- Presses a flat electric heater against the outside of a vacuum oven's stainless steel wall, so that its heat goes into the wall.
- Datum: the heater's centre. Two M4 studs stand 54 mm to either side; nuts on spring washers pull the plate down.
- The heater is 2.4 mm thick. Its winding is 64 mm wide and lies in bands on both sides of each stud; all of them need pressure.
- The top sheet of mica is 178 x 78 mm. Live metal stands up beyond it, from 90 mm either side of the datum. Keep at least 5 mm from it.
- A soft insulation pad, 72 mm wide and 20 mm thick, lies on the plate and should not slide off.
- Room across the wall: 88 mm, between a flange and a stiffener.
- The wall may reach 210 °C, and heats and cools daily.
- Eight per oven: 9,600 a year.

With only two nuts, 108 mm apart, the plate itself must carry the pressure to the winding between and beyond them. A flat strip would bow. This one is a shallow channel of 2 mm aluminium, cut and folded, 80 mm wide with edges 12 mm high. The edges make it more than 25 times as stiff as the flat strip. They also hold the 72 mm insulation pad, with 2 mm to spare on each side.

Aluminium 5052 conducts well, so it evens out the heat between the ribbon's strands, and it needs no coating.

The plate is 168 mm long. It ends 5 mm inside the mica sheet and 6 mm from the live metal at each end.

The stud holes are 5 mm for M4. Hot aluminium outgrows the steel wall by 108 mm x 6.5e-6 x 190 K = 0.13 mm between the studs, and the holes leave 0.5 mm on each side.

The part in build123d (millimetres):

```python
"""Clamp plate. A shallow channel. Each nut draws it down midway between two bands of the winding, and so presses both on the wall."""

from build123d import *

SIDES = (-1, 1)
MICA_W = 78
HEATER_HOLE = 5
HEATER_STUDS = [(s * 54, 0) for s in SIDES]
CLAMP_T = 2
CLAMP_L = 168


def strip(points, t, r, plane=Plane.XZ):
    """The section of a folded strip along its middle line, r inside the bends."""
    with BuildSketch(plane) as outline:
        with BuildLine():
            FilletPolyline(*points, radius=r + t / 2)
        trace(line_width=t)
    return outline.sketch


t, half = CLAMP_T, MICA_W / 2
with BuildPart() as plate:
    extrude(strip([(-half, 12), (-half, t / 2), (half, t / 2), (half, 12)], t, t, Plane.YZ), amount=CLAMP_L / 2, both=True)
    with Locations(*HEATER_STUDS):
        Hole(HEATER_HOLE / 2)

result = plate.part
```
